- Holds a 29 g gear motor under a flat wooden strip, 20 mm wide. A child fits it without tools or clamps.
- Datum: the gearbox's nose. Its top face is 18.8 mm wide, with 0.6 mm rounded edges, and runs back to 37 mm. The first 4 mm curve away in a 4 mm radius.
- The strip starts 0.2 mm behind the datum and continues past the gearbox.
- The gearbox face is moulded in two halves that each slope away by 0.5° from the joint, so it is not quite flat.
- The drive shaft should end up 12.7 mm below the strip; it is 11.2 mm below the gearbox's top face.
- Worst load: the stalled motor twists the gearbox with 0.147 N m, in the plane of the strip's length and height.
- 50,000 needed each year.

The face is slightly ridged and the builder has no clamps, so double-sided foam tape suits: it sticks at once and gives where the face slopes. It is cut on a steel-rule die.

The thickness is 1.5 mm, the difference between 12.7 and 11.2. The pad is 35 x 19 mm with 0.5 mm corners. It ends level with the gearbox's rear, and its front 2 mm lie over the nose radius, where they hold little.

I count 33 x 17.6 mm as stuck. At stall the peak pull at the ends is 6 × 147 / (17.6 × 33²) = 0.05 MPa, a light load for foam tape. The motor's own weight adds almost nothing.

CAD program (CadQuery, mm):

```python
"""Motor pad. Origin in the middle of its underside, on the gearbox's top face 19.5 mm behind the nose; x runs along the strip, z up to it."""

import cadquery as cq

PAD_W, PAD_R, MOTOR_PAD_L, MOTOR_PAD_T = 19, 0.5, 35, 1.5
length = MOTOR_PAD_L
thickness = MOTOR_PAD_T

pad = (
    cq.Workplane("XY")
    .rect(length, PAD_W)
    .extrude(thickness)
    .edges("|Z")
    .fillet(PAD_R)
)

result = pad
```
